A 5 mm steel plate fences off hydraulic hoses on a dredging robot. Its front edge is free and springs when a rope catches it, so it needs a stiffener.

- The stiffener stands upright on the plate's flat inner face, about 40 mm behind the front edge.
- Measured down from the fold along the plate's top, the face is clear for 195 mm. A cut-out begins there.
- Level with the stiffener, the hydraulic valve is about 100 mm inboard of the face.
- The load is a sideways pull of up to 150 N at the top of the fence.
- Hoses may rub on it, and hands reach past it during service.
- It works under water and in silt. 60 are needed a year.

Stiffness across a thin plate comes from depth, so a small strip set on edge is enough. I cut it by laser from 5 mm S235 and weld it to the face. It is 145 mm long and stands 15 mm high.

With a 40 mm band of the plate it forms a T section. The band alone has a second moment of 417 mm⁴. With the rib it is about 7,200 mm⁴, some 17 times as much. More height would only bring the strip closer to the hoses.

The length fits between the fold and the cut-out and leaves room for weld at both ends. The two outer corners are rounded to 8 mm, so that hoses and hands do not meet a point. The laser leaves both edges of the strip's free side square, and sharp enough to chafe a hose or cut a hand. So they are ground round to at least 1 mm, round the corners and down to the foot, before the strip is welded on. Strength is no concern here, so mild steel does.

CAD program (CadQuery, mm):

```python
"""Guard rib."""

import cadquery as cq

HOSE_GUARD_T = 5
GUARD_RIB = (145, 15)
EDGE_R = 1  # at least, for hoses and hands

length, h = GUARD_RIB
rib = (
    cq.Workplane("XY")
    .box(h, length, HOSE_GUARD_T, centered=False)
    .edges("|Z and >X")
    .fillet(8)
    # all edges of both flat sides but those of the foot, which is welded
    .faces("|Z")
    .edges("not <X")
    .fillet(EDGE_R)
)

result = rib
```
